This plate passes spring force to the roll pivots of a drive unit. Datum: plate centre and top face; dimensions in mm.

- Springs below: 14, 30 across, at x = 0, ±48, ±96, ±144 and y = ±142.5. Up to 6.5 kN each.
- Pivot blocks on top: feet 232 × 32 at y = ±149. M12 screws come down at x = ±75 and ±103; 8 mm dowels at x = ±48.
- Guide posts: 45 mm shanks pass down at (80, −85) and (−80, 85), each with six M10 screws on a 66 circle, the first 30° from x. They take 17 kN sideways and must stand true.
- Travel-limit sleeves, 18 across, pass through at (±134, ±110); the plate slides 18 along them.
- Cable clips: M6 at (120, 15) and (−120, −15).

Keep a 120 cable passage open in the middle. Frame plates stand at x = ±169. 200 a year.

The springs push up only 6.5 mm from the middle of the pivot blocks' feet, so most of the force goes straight through. The springs bend the plate most at its ends, where the last ones stand 28 mm beyond the feet. There 6.5 kN gives 182 N·m on a strip about 45 mm wide, or 95 MPa at 16 mm thickness. S355 plate is ample for that; the bending that the posts bring in at their flanges has to be tested.

At 330 mm wide, the plate slides between the frame plates with 4 mm on each side. The outline, the 120 mm cable hole and the 19.5 mm holes for the limit sleeves are laser-cut.

The post seats decide whether the suspension slides freely. They are bored to H7, within 0.05 mm of position, in the same set-up as the dowel holes for the pivot blocks. A 1 mm chamfer leads each post in.

The screws of blocks, posts and clips come from above into threads cut through the plate, so no nuts are needed among the springs.

CAD program (OpenSCAD, mm):

```openscad
// Spring plate, about its centre, with its underside on z = 0; the brief's datum, the top face, is on z = 16.

$fn = 192;
eps = 0.01;

LEAD_IN = 1;
FRAME_Y = 165;
SEAT_W = 45;
GUIDE_BLOCK_W = 70;
CABLE_WAY_D = 120;
CLIP_X = 120;
CLIP_Y = 15;
SPRING_PLATE_W = 330;
SPRING_PLATE_T = 16;
SPRING_PLATE_CHAMFER = 9;
POST_X = 80;
POST_Y = -(FRAME_Y - SEAT_W - GUIDE_BLOCK_W / 2);
POST_D = 45;
POST_PCD = 66;
POST_SCREWS = 6;
LIMIT_X = 134;
LIMIT_Y = 110;
SLEEVE_HOLE_D = 19.5;
BLOCK_T = 32;
BLOCK_Y = FRAME_Y - BLOCK_T / 2;
BLOCK_SCREW_X = [-103, -75, 75, 103];
DOWEL_D = 8;
DOWEL_L = 24;
DOWEL_X = 48;
DOWEL_DEPTH = 12;

function polar(r, angle) = [r * cos(angle), r * sin(angle)];

function bolt_circle(pcd, count, start = 0) =
    [for (i = [0 : count - 1]) polar(pcd / 2, start + 360 * i / count)];

function four_corners(x, y) = [[x, y], [-x, y], [-x, -y], [x, -y]];

POST_SPOTS = [[POST_X, POST_Y], [-POST_X, -POST_Y]];
POST_HOLES = bolt_circle(POST_PCD, POST_SCREWS, 180 / POST_SCREWS);
POST_SCREW_SPOTS = [for (p = POST_SPOTS, h = POST_HOLES) p + h];
CLIP_SPOTS = [[CLIP_X, CLIP_Y], [-CLIP_X, -CLIP_Y]];
LIMIT_SPOTS = four_corners(LIMIT_X, LIMIT_Y);
BLOCK_SCREW_SPOTS = [for (side = [-1, 1], x = BLOCK_SCREW_X) [x, side * BLOCK_Y]];
DOWEL_SPOTS = four_corners(DOWEL_X, BLOCK_Y);

module spring_plate_outline() {
    difference() {
        hull() {
            square([SPRING_PLATE_W - 2 * SPRING_PLATE_CHAMFER, 2 * FRAME_Y], center = true);
            square([SPRING_PLATE_W, 2 * (FRAME_Y - SPRING_PLATE_CHAMFER)], center = true);
        }
        circle(d = CABLE_WAY_D);
        for (p = LIMIT_SPOTS)
            translate(p) circle(d = SLEEVE_HOLE_D);
    }
}

module through_holes(spots, d) {
    for (p = spots)
        translate([p.x, p.y, -eps])
            cylinder(d = d, h = SPRING_PLATE_T + 2 * eps);
}

module plate() {
    difference() {
        linear_extrude(SPRING_PLATE_T) spring_plate_outline();

        through_holes(POST_SPOTS, POST_D);
        for (p = POST_SPOTS)
            translate([p.x, p.y, SPRING_PLATE_T - LEAD_IN])
                cylinder(r1 = POST_D / 2, r2 = POST_D / 2 + LEAD_IN + eps, h = LEAD_IN + eps);

        through_holes(POST_SCREW_SPOTS, 10);
        through_holes(BLOCK_SCREW_SPOTS, 12);
        through_holes(CLIP_SPOTS, 6);

        for (p = DOWEL_SPOTS)
            translate([p.x, p.y, SPRING_PLATE_T - (DOWEL_L - DOWEL_DEPTH)])
                cylinder(d = DOWEL_D, h = DOWEL_L - DOWEL_DEPTH + eps);
    }
}

plate();
```
